At the foot of an aircraft's landing leg an upright tube meets a lying one. Two copies of this part make that joint.

Heights run up the upright tube from the lying tube's axis.
- Lying tube: 16 mm outside, with a 3.4 mm cross hole at the joint's middle, square to both tubes.
- Upright tube: 20 mm outside. It begins at 9.5 mm and has a parallel cross hole at 26 mm.
- The joint must hold both tubes firmly although their diameters vary by a tenth or two, and neither may turn or pull out.
- The leg leans 16.5°. The ground lies 14 mm from the lying tube's axis, and the joint should clear it when the aircraft stands.
- Hard landing: 157 N, half of it from each end of the lying tube.
- Mud, rain, stones. 1,200 a year.

Two equal shells clamp the tubes, so one mould serves for all 1,200. Glass-filled nylon is tough enough for stones and does not rust.

Each shell stops 0.25 mm short of the middle plane. The 0.5 mm between the two lets the screws squeeze tubes that are slightly thin. As each bed is a little less than half round, the shell also comes straight off its core.

The wall is 2.5 mm. The shell holds 46 mm of the lying tube and 24.5 mm of the upright one. A landing makes the lying tube press on the edges of its bed, so a bead, 0.7 mm high and 3 mm wide, thickens every mouth. With it the joint reaches 11.2 mm below the axis and clears the ground by 2.8 mm while the aircraft stands. In a hard landing the lying tube may bend far enough for the joint to touch, which needs a drop test.

Two bosses, 8 mm across at their ends, stand over the tubes' cross holes. M3 screws run through shells and tubes together, so they clamp and lock at once. Screw heads and nuts find the same flat seat on either shell.

The model, in OpenSCAD:

```openscad
// Tee half.

$fn = 96;
eps = 0.01;

CLEAR = 3.4;
SKID_D = 16;
STRUT_D = 20;
STRUT_Z = 9.5;
TEE_WALL = 2.5;
TEE_LENGTH = 46;
TEE_TOP = 34;
TEE_SCREW_Z = [0, 26];
TEE_BOSS_D = 8;
TEE_BOSS_Y = 12.8;
TEE_GAP = 0.25;
TEE_BEAD = [0.7, 3];  // height and width of the bead round each of a tee's mouths

skid_r = SKID_D / 2 + TEE_WALL;
strut_r = STRUT_D / 2 + TEE_WALL;
end = TEE_LENGTH / 2;
high = TEE_BEAD[0];
wide = TEE_BEAD[1];

function bead(radius, mouth) = [
    [radius, mouth - wide - high],
    [radius + high, mouth - wide],
    [radius + high, mouth - 0.3],
    [0, mouth]
];

// A body of revolution about z, from its [radius, z] corners.
module turned(profile) {
    rotate_extrude() polygon(profile);
}

// What the skid and the strut take of a tee.
module tee_room() {
    rotate([0, 90, 0])
        cylinder(h = TEE_LENGTH + 10, d = SKID_D, center = true);
    translate([0, 0, STRUT_Z])
        cylinder(h = TEE_TOP, d = STRUT_D);
}

module skid_sleeve() {
    half = bead(skid_r, end);
    rotate([0, 90, 0])
        turned(concat(half, [for (i = [len(half) - 1 : -1 : 0]) [half[i][0], -half[i][1]]]));
}

module strut_sleeve() {
    turned(concat([[0, 3], [skid_r - 2, 3], [strut_r, STRUT_Z]], bead(strut_r, TEE_TOP)));
}

module bosses() {
    for (z = TEE_SCREW_Z)
        translate([0, TEE_BOSS_Y, z])
            rotate([90, 0, 0])
                cylinder(h = 5, r1 = TEE_BOSS_D / 2, r2 = TEE_BOSS_D / 2 + 5 * tan(3));
}

module screw_holes() {
    for (z = TEE_SCREW_Z)
        translate([0, TEE_BOSS_Y + eps, z])
            rotate([90, 0, 0])
                cylinder(h = 6 + eps, r1 = CLEAR / 2 + 0.1, r2 = CLEAR / 2);
}

module tee() {
    difference() {
        intersection() {
            union() {
                skid_sleeve();
                strut_sleeve();
                bosses();
            }
            translate([-TEE_LENGTH, TEE_GAP, -TEE_LENGTH])
                cube(2 * TEE_LENGTH);
        }
        tee_room();
        screw_holes();
    }
}

tee();
```
